A cargo robot is towed by M10 eye bolts screwed into the sloping ends of its welded hull, and behind each eye something must take the thread and spread the pull over the sheet. The sheet is 2.5 mm steel with an 11 mm hole, and the hull's side wall stands 22 mm from the hole's middle. From the sheet's outer face the eye's thread reaches 17 mm inward. In the worst case one eye drags the laden robot up a slope: 1,115 N at 45 degrees to the eye's axis, acting 35 mm outside the sheet. Rain and mud lie against the outside and electrics are inside, so no water may pass along the thread. Yearly need: 1,200.

The pull splits into 790 N along the thread and 790 N across it. The second part, 35 mm out, tilts the boss with 28 N m, and thin sheet cannot take that at an 11 mm hole. A 40 mm flange, 4 mm thick, carries it to a weld all round. The flange's edge passes 2 mm from the side wall, so there the seam's leg is 2 mm and its throat 1.4 mm. Even with that throat all round the seam sees about 21 MPa, which is little for S235. It is laid before the wall goes on, and whatever runs over the sheet's edge is ground off.

Behind the flange an 18 mm shank brings the length to 26 mm. The M10 thread is 18 mm deep; the eye enters 14.5 mm of it, so it seats on the sheet before it bottoms. The drill goes 21 mm deep plus its point and leaves over 3 mm of solid metal, so the hole is blind and water stops there.

It is round throughout, so it is turned from S235 bar and tapped on the lathe. S235 welds to the hull without preheating. The thread is masked when the hull is painted.

The model, in FreeCAD:

```python
"""Eye boss."""

import math
import FreeCAD as App
import Part
from FreeCAD import Vector

EYE_BOSS, EYE_BOSS_L, EYE_THREAD = (40, 4, 18), 26, (10, 18, 8.5, 21)  # blind M10


def drilled(d, depth, tip=140):
    """A blind hole from z = 0 downward, with the drill's point."""
    point = d / 2 / math.tan(math.radians(tip / 2))
    hole = Part.makeCylinder(d / 2, depth, Vector(0, 0, -depth))
    return hole.fuse(Part.makeCone(0, d / 2, point, Vector(0, 0, -depth - point)))


def tapped(d, thread, drill, depth):
    hole = drilled(drill, depth)
    return hole.fuse(Part.makeCylinder(d / 2, thread, Vector(0, 0, -thread))).removeSplitter()


def blind_boss(flange_d, flange_t, shank_d, length, thread):
    """Hangs from z = 0. It is welded all round and its thread is blind, so its screw lets no water in."""
    boss = Part.makeCylinder(shank_d / 2, length, Vector(0, 0, -length))
    boss = boss.makeChamfer(0.5, [e for e in boss.Edges if abs(e.CenterOfMass.z + length) < 0.01])
    boss = boss.fuse(Part.makeCylinder(flange_d / 2, flange_t, Vector(0, 0, -flange_t))).removeSplitter()
    return boss.cut(tapped(*thread)).removeSplitter()


def make_eye_boss():
    """Spreads a towing eye's pull over the sheet. z = 0 is the sheet's inner face, and +z points out of the hull."""
    return blind_boss(*EYE_BOSS, EYE_BOSS_L, EYE_THREAD)


result = make_eye_boss()
Part.show(result)
```
